This block holds the bearings at the driven end of a machine tool's ball screw. Sizes in mm run from the screw's axis and, along it, from the block's rear face (z = 0).

- Bed 34 below the axis, side stop at 44; four M8 socket screws from above at x = ±35, z = 8 and 27.
- Or a wall: four M6 bolts along z at x = ±35, level with the axis and 22 below.
- Two steel bearings, 42 outside, corners 0.6, seated from z = 8 forward.
- Lip seal, 35 outside, z = 1.5 to 6.5, pressed in from the rear. It runs on a collar, 25 outside, z = 0 to 8, which meets the rear bearing.
- Cover: spigot 41.975, z = 32.5 to 35.15; its 50 square plate starts there and must stay 0.15 clear.
- Four M5 × 20 cover screws on a 52 circle at 45°, undersides of heads at z = 37.7, 5 kN each, kept despite settling.
- Thrust 7.5 kN either way; coolant mist.
- Room 100 wide, 68 high.
- 3,000 a year.

The plate's clearance puts the front face at z = 35. Base, side, ends and bores all locate something, so I mill the block from C45 bar, grind the datum faces and nickel plate it. Steel also expands with the bearings.

A 42 bore, 27 deep, meets a 35 seal bore at z = 8. The step between them is the thrust shoulder, and both bores can be cut from the front. Rings touch it from 35 to 40.8, 345 mm²: clamp and thrust give 27,500 / 345 = 80 MPa.

The centre is 52 wide and 60 high, leaving 5 over the bearings. The sides drop to 50, saving about 0.1 kg. Counterbores 14 × 8.5 sink the M8 heads. The wall holes cross the foot holes, which is acceptable because only one set is used.

The M5 threads start 9 deep. Each screw then has 11.7 of free length to stretch, against 2.7 with threads from the surface, so settling costs less clamp.

The part in CadQuery (millimetres):

```python
"""Housing."""

import cadquery as cq
from math import radians, tan

WIDTH, HEIGHT, LENGTH = 88, 60, 35
AXIS_HEIGHT = 34  # BK 20 base to axis
SHOULDER_HEIGHT, CENTRE_WIDTH = 50, 52
CHAMFER, EDGE = 1, 0.5  # the block's edges; the lower ends of the foot holes
HOLES_ACROSS, FOOT_PITCH, FOOT_HOLE = 70, 19, 9  # BK 20 base, M8 bolts
FOOT_CBORE, FOOT_CBORE_DEPTH = 14, 8.5
WALL_HOLE, WALL_PITCH = 6.6, 22
WALL_EDGE = 0.2  # leaves the bolt heads their seat
BEARING_OD = 42
COLLAR_LENGTH = 8
MOUTH = 0.3  # chamfer at close fits
SEAL_OD = 35
LEAD_IN, LEAD_ANGLE = 1, 30  # at the mouth of the seal seat
SCREW_CIRCLE = 52
SCREW_D = 5
SCREW_PITCH = 0.8
SCREW_HOLE = 5.5
FREE_DEPTH = 9  # the threads begin this deep in the housing, so that the screws have length to stretch
TAP_DEPTH, TAP_DRILL_DEPTH = 20, 23
SHOULDER_Z = COLLAR_LENGTH
LEAD_SLOPE = tan(radians(LEAD_ANGLE))
FOOT_HOLES = [(x * HOLES_ACROSS / 2, (LENGTH + z * FOOT_PITCH) / 2) for x, z in ((-1, -1), (-1, 1), (1, 1), (1, -1))]
WALL_HOLES = [(x * HOLES_ACROSS / 2, y * WALL_PITCH) for x, y in ((-1, 0), (-1, -1), (1, -1), (1, 0))]

base = cq.Workplane("XY", origin=(0, -AXIS_HEIGHT, 0))
shoulder_top = cq.Workplane("ZX", origin=(0, SHOULDER_HEIGHT - AXIS_HEIGHT, 0))
underside = cq.Workplane("XZ", origin=(0, -AXIS_HEIGHT, 0))
back = cq.Workplane("YX")
front = cq.Workplane("XY", origin=(0, 0, LENGTH))

# all edges but the two inner corners above the shoulders
inner_corner = (CENTRE_WIDTH / 2, SHOULDER_HEIGHT - AXIS_HEIGHT)
housing = (
    base.box(WIDTH, SHOULDER_HEIGHT, LENGTH, centered=(True, False, False))
    .union(base.box(CENTRE_WIDTH, HEIGHT, LENGTH, centered=(True, False, False)))
    .edges()
    .filter(lambda e: (round(abs(e.Center().x), 3), round(e.Center().y, 3)) != inner_corner)
    .chamfer(CHAMFER)
)

# seal seat, shoulder and bearing seat
seats = (
    cq.Workplane("XZ")
    .polyline([
        (0, 0), (SEAL_OD / 2 + LEAD_IN * LEAD_SLOPE, 0), (SEAL_OD / 2, LEAD_IN), (SEAL_OD / 2, SHOULDER_Z),
        (BEARING_OD / 2, SHOULDER_Z), (BEARING_OD / 2, LENGTH - MOUTH), (BEARING_OD / 2 + MOUTH, LENGTH),
        (0, LENGTH),
    ])
    .close()
    .revolve(360, (0, 0, 0), (0, 1, 0))
)

housing = (
    housing.cut(seats)
    .copyWorkplane(shoulder_top)
    .pushPoints([(z, x) for x, z in FOOT_HOLES])
    .cboreHole(FOOT_HOLE, FOOT_CBORE, FOOT_CBORE_DEPTH)
    .copyWorkplane(underside)
    .pushPoints(FOOT_HOLES)
    .cskHole(FOOT_HOLE, FOOT_HOLE + 2 * EDGE, 90)
    .copyWorkplane(back)
    .pushPoints([(y, x) for x, y in WALL_HOLES])
    .cskHole(WALL_HOLE, WALL_HOLE + 2 * WALL_EDGE, 90)
    .copyWorkplane(front)
    .pushPoints(WALL_HOLES)
    .cskHole(WALL_HOLE, WALL_HOLE + 2 * WALL_EDGE, 90)
    .copyWorkplane(front)
    .polarArray(SCREW_CIRCLE / 2, 45, 360, 4)
    .cboreHole(SCREW_D, SCREW_HOLE, FREE_DEPTH, TAP_DEPTH)
    .copyWorkplane(front)
    .polarArray(SCREW_CIRCLE / 2, 45, 360, 4)
    .hole(SCREW_D - SCREW_PITCH, TAP_DRILL_DEPTH)
)

result = housing
```
